Design the rotating top of a drone's outrunner motor, which joins magnet ring, shaft and propeller hub. Taking the magnet ring's top face as zero, the ring is 82 mm outside with a 79 mm seat. The stator's windings are 72 mm across and end 1 mm below zero; its core and the magnets end 3.5 mm below. A fixed bearing tower of 30 mm diameter ends 1 mm above zero. Inside it a 12 x 16 mm wave spring preloads the bearings with 40 N: it stands on the upper inner ring, 0.5 mm below zero, presses on the bell's underside and is 2.5 mm high as fitted. The hub sits on a face 9.5 mm up with four M3 screws at (±7, ±16.5) mm. The shaft is 12.04 mm where it is pressed in and has a 16 mm head above that face. The part carries 120 N of lift and 6 N m peak torque at up to 3,900 rpm, in spray and dust, and should help cool the windings. Output is 1,200 a year.

Everything must run true to one axis, so the bell is turned from 6061 with the ring's spigot and the shaft bore cut in one chucking. The disc lies from 2 to 9.5 mm, 1 mm clear of the tower, and leaves the wave spring its 2.5 mm. Its 7.5 mm thickness gives the press fit its length and the M3 threads their depth. Lift pulls the bell against the shaft's head, so the press fit need not hold it. Peak torque puts 6 N m / 17.9 mm = 335 N on the four screws together.

The spigot is 2.5 mm deep and 78.96 mm across, which leaves a film for retaining compound. Its 75 mm bore clears the windings by 1.5 mm all round, and it ends 1 mm above the stator's core and the magnets. Six pockets milled from below save mass, and the webs between them stir air over the windings. A 2 mm skin above keeps spray out. Three grooves round the rim add cooling surface.

The model, in CadQuery:

```python
"""Motor bell. The magnet ring's top face, the brief's zero, lies at z = 46.5 (BELL_Z)."""

import math
import cadquery as cq

BEARING_ID = 12
MOTOR_D, RING_Z, RING_H, RING_SEAT = 82, 18.5, 28, 79
BELL_Z, BELL_TOP, BELL_UNDER, BELL_SPIGOT, BELL_BORE = RING_Z + RING_H, 56, 48.5, 2.5, 75
BELL_GROOVES, GROOVE_W, GROOVE_DEPTH = (47.5, 50.5, 53.5), 1.5, 2
BELL_POCKETS, BELL_POCKET_R, BELL_POCKET_W, BELL_SKIN = 6, 29.5, 13, 2
HUB_SCREWS = [(x, y) for x in (-7, 7) for y in (-16.5, 16.5)]
LEAD_IN = 0.4

BELL_FIT = RING_SEAT - 0.04   # room for retaining compound


def bell_pocket():
    a, half = math.radians(14), BELL_POCKET_W / 2
    inner, outer = BELL_POCKET_R - half, BELL_POCKET_R + half
    c, s = math.cos(a), math.sin(a)
    tip = (BELL_POCKET_R * c - half * s, BELL_POCKET_R * s + half * c)
    return (
        cq.Workplane("XY", origin=(0, 0, BELL_UNDER))
        .moveTo(outer * c, -outer * s)
        .threePointArc((outer, 0), (outer * c, outer * s))
        .threePointArc(tip, (inner * c, inner * s))
        .threePointArc((inner, 0), (inner * c, -inner * s))
        .threePointArc((tip[0], -tip[1]), (outer * c, -outer * s))
        .close()
        .extrude(BELL_TOP - BELL_SKIN - BELL_UNDER)
    )


def make_motor_bell():
    r, low = MOTOR_D / 2, BELL_Z - BELL_SPIGOT
    grooves = [q for z in BELL_GROOVES for q in ((r, z), (r - GROOVE_DEPTH, z), (r - GROOVE_DEPTH, z + GROOVE_W), (r, z + GROOVE_W))]
    bell = (
        cq.Workplane("XZ")
        .polyline([
            (BELL_BORE / 2, low), (BELL_FIT / 2 - 0.4, low), (BELL_FIT / 2, low + 0.4), (BELL_FIT / 2, BELL_Z), (r, BELL_Z),
            *grooves, (r, BELL_TOP - 0.5), (r - 0.5, BELL_TOP),
            (BEARING_ID / 2 + LEAD_IN, BELL_TOP), (BEARING_ID / 2, BELL_TOP - LEAD_IN), (BEARING_ID / 2, BELL_UNDER),
            (BELL_BORE / 2, BELL_UNDER),
        ])
        .close()
        .revolve(360, (0, 0, 0), (0, 1, 0))
    )
    # the webs between the pockets stir the air
    pocket = bell_pocket()
    for i in range(BELL_POCKETS):
        bell = bell.cut(pocket.rotate((0, 0, 0), (0, 0, 1), i * 360 / BELL_POCKETS))
    screws = (
        cq.Workplane("XY", origin=(0, 0, BELL_UNDER))
        .pushPoints(HUB_SCREWS)
        .circle(3 / 2)
        .extrude(BELL_TOP - BELL_UNDER)
    )
    return bell.cut(screws)


result = make_motor_bell()
```
